An operator's console has a bent sheet hood that runs over its top and back. This part closes the end where the mains supply enters. The console stands in a dusty hall and is moved about on castors.

- Datum: the top of the console's floor, at mid-depth. Positions are (toward the back, up) in mm.
- The hood is 2 mm sheet. Its middle line runs (-296, 905), (-370, 905), (-370, 1,045), (20, 1,262), (294, 1,262), (294, 0).
- The front panel, 2 mm thick, has its inner face at -296, from the floor up to the hood.
- The supply inlet weighs 1.2 kg and is centred at (205, 270). It has four M5 screws at ±58 and ±75 from there, and an 18 mm cable behind it. It is fitted from outside.
- Yearly need: 40.

This is a flat panel, so it is laser-cut from 2 mm DC01, the hood's own thickness, which makes the two easy to weld together.

Its outline follows the hood's middle line 3 mm further out. The hood's outer face lies 1 mm from that line, so the panel stands 2 mm proud of it and gives a ledge for the weld. At the front panel the ledge is 1 mm. The lower edge is cut straight at floor level. The blank comes to about 670 x 1,265 mm.

A 50 mm hole at (205, 270) passes the 18 mm cable with room to bend, and the inlet's flange covers it. Sheet of 2 mm is too thin for a sound M5 thread, so four 6.4 mm holes take self-clinching nuts. The inlet can then be screwed on from outside, with no one holding nuts within. The panel is powder-coated with the welded console.

The part in build123d (millimetres):

```python
"""Console inlet side."""

from build123d import *

SKIN_T = 2
CONSOLE_LINE = [(-296, 905), (-370, 905), (-370, 1045), (20, 1262), (294, 1262), (294, 0)]  # hood, from the front panel over the desk
WAYS = {"+x": (1, 0, 0), "-x": (-1, 0, 0), "+y": (0, 1, 0), "-y": (0, -1, 0), "+z": (0, 0, 1), "-z": (0, 0, -1)}
ON_FLOOR = (Align.CENTER, Align.CENTER, Align.MIN)
CUT = Mode.SUBTRACT


def point(axis, level, spot):
    """A point at that level of the axis; spot gives its other two coordinates, in the order x, y, z."""
    rest = list(spot[:2])
    rest.insert("xyz".index(axis[-1]), level)
    return Vector(*rest)


def at(origin, z="+z", x=None):
    """A place whose Z and X axes point the named ways."""
    return Location(Plane(origin, x_dir=WAYS[x or ("+y" if z[1] == "x" else "+x")], z_dir=WAYS[z]))


def on(way, level, spots=((0, 0),)):
    """Places on a face that looks that way."""
    return [at(point(way, level, spot), way) for spot in spots]


def rod(axis, d, start, end, spots=((0, 0),), mode=Mode.ADD):
    with Locations(*on("+" + axis, min(start, end), spots)):
        Cylinder(d / 2, abs(end - start), align=ON_FLOOR, mode=mode)


def shifted(spots, by):
    return [(x + by[0], y + by[1]) for x, y in spots]


CLINCH = {5: (6.4, 8.7, 2), 6: (8.7, 11, 4)}  # hole, body and height of a self-clinching nut
NUT_HOLE = CLINCH[5][0]
INLET_AT, INLET_BOLTS = (205, 270), [(x, y) for x in (-58, 58) for y in (-75, 75)]
holes = [(50, [INLET_AT]), (NUT_HOLE, shifted(INLET_BOLTS, INLET_AT))]

with BuildPart() as piece:
    with BuildSketch():
        Polygon(*CONSOLE_LINE[::-1], (CONSOLE_LINE[0][0], 0), align=None)
        offset(amount=3)
        split(bisect_by=Plane.XZ, keep=Keep.BOTTOM)
    extrude(amount=SKIN_T)
    for d, spots in holes:
        rod("z", d, 0, SKIN_T, spots, CUT)

result = piece.part
```
